- Push key that selects the slowest of three speeds on a toy robot; a child must tell it from the other two at a glance.
- Heights from the floor; x and y from the axis of the domed panel it sits in.
- Its opening is a hexagon, 0.5 mm inside these corners at the top and 0.6 mm at its lower end, z 65.5: (−7.7, 13.9), (3.1, 7.1), (16.2, 12.1), (16.3, 21.1), (5.8, 27.3), (−6.4, 24.3).
- The panel's surface is a sphere of 120 mm radius, crown at z 72.2. Below the opening its round wall leaves 27.4 mm radius.
- A switch at (4.7, 17.6) has its plunger top at z 63.5: 1.6 N, 0.5 mm travel.
- It goes in from below and mustn't come out upward.
- Yearly need: 100,000.

A child's finger lands anywhere on the hexagon, so the opening must guide the key and the switch must only feel a push. The key is moulded in ABS as a hollow cap with 1.3 mm sides and a 1.6 mm top.

Its sides start 0.8 mm inside the given corners and narrow upward. That leaves about 0.2 mm at the opening's lower end and more at the surface, so it tilts little and doesn't bind. The top follows the panel 0.7 mm higher, and stays proud after 0.5 mm of travel.

A flange, 1.2 mm thick, reaches about 0.4 mm under the opening's edge and keeps the key in; only at the outermost corner does the round wall leave it no room. It sits 0.4 mm below that edge at rest, so the key always rests on its switch. The contact is a stem, 2.4 mm across at its tip. One sunk bar, 8.5 x 2 mm and 0.35 mm deep, marks the lowest speed without print that could wear off.

The model, in CadQuery:

```python
"""Key slow."""

import math
import cadquery as cq

THIN = 1.6
RIB_DRAFT = 0.6
PLAY = 0.2  # between mouldings that slide or nest
DOME_R, DOME_TOP, BALL_R, DOME_WALL = 29.4, 72.2, 120, 1.8
SEAM_SIDE, SEAM_MID, SEAM_BACK = (-7.7, 13.9), (3.1, 7.1), (16.2, 12.1)
SEAM_OUTER = [(16.3, 21.1), (5.8, 27.3), (-6.4, 24.3)]
KEY_GAP = 1.6
KEY_PROUD = 0.7
KEY_WALL = 1.3
KEY_SEAT_Z, KEY_FLANGE, KEY_LIFT = 65.5, 1.2, 0.4  # a key rests on its switch, with room to lift under the dome
KEY_FOOT_Z = KEY_SEAT_Z - KEY_LIFT - KEY_FLANGE
KEY_AT = (4.7, 17.6)
BAR_L, BAR_W, SIGN_DEPTH = 8.5, 2, 0.35
KEY_BOARD_Z = 56.5
TACT_H = 7


def slope(angle):
    return math.tan(math.radians(angle))


def polygon(points, grow, z):
    """An outline through the points at height z, with its edges moved outward by grow."""
    return cq.Workplane("XY", origin=(0, 0, z)).polyline(points).close().offset2D(grow, "intersection")


def post(d, root, tip, angle=RIB_DRAFT):
    """A drafted round post under the key, of diameter d at its lower tip."""
    height = root - tip
    return cq.Solid.makeCone(d / 2, d / 2 + height * slope(angle), height, cq.Vector(*KEY_AT, tip), cq.Vector(0, 0, 1))


def ball(top):
    """A ball like the one whose surface the domed panel follows, with its crown at height top; all such balls share one centre."""
    radius = BALL_R + top - DOME_TOP
    return cq.Workplane(cq.Plane((0, 0, top - radius), xDir=(0, 0, -1), normal=(1, 0, 0))).sphere(radius)


# The corners inside which the key and its opening in the domed panel lie
panel = [SEAM_SIDE, SEAM_MID, SEAM_BACK, *SEAM_OUTER]

top, foot = DOME_TOP + KEY_PROUD, KEY_FOOT_Z

sign = (
    cq.Workplane("XY", origin=(0, 0, KEY_SEAT_Z))
    .center(*KEY_AT)
    .rect(BAR_W, BAR_L)
    .extrude(10)
    .cut(ball(top - SIGN_DEPTH))
)

room = (
    polygon(panel, -KEY_GAP / 2 - KEY_WALL, foot)
    .extrude(top - foot, taper=RIB_DRAFT)
    .intersect(ball(top - THIN))
)

flange = (
    polygon(panel, -PLAY, foot)
    .extrude(KEY_FLANGE)
    .intersect(
        cq.Workplane("XY", origin=(0, 0, foot))
        .circle(DOME_R - DOME_WALL - 0.35)
        .extrude(KEY_FLANGE)
    )
)

stem = post(2.4, top - 1.2 - math.hypot(*KEY_AT) ** 2 / (2 * BALL_R), KEY_BOARD_Z + TACT_H)

cap = (
    polygon(panel, -KEY_GAP / 2, foot + KEY_FLANGE)
    .extrude(top + 1 - foot - KEY_FLANGE, taper=RIB_DRAFT)
    .intersect(ball(top))
    .edges("not <Z")
    .fillet(0.4)
    .union(flange)
    .cut(room)
    .cut(sign)
    .union(stem)
)

result = cap
```
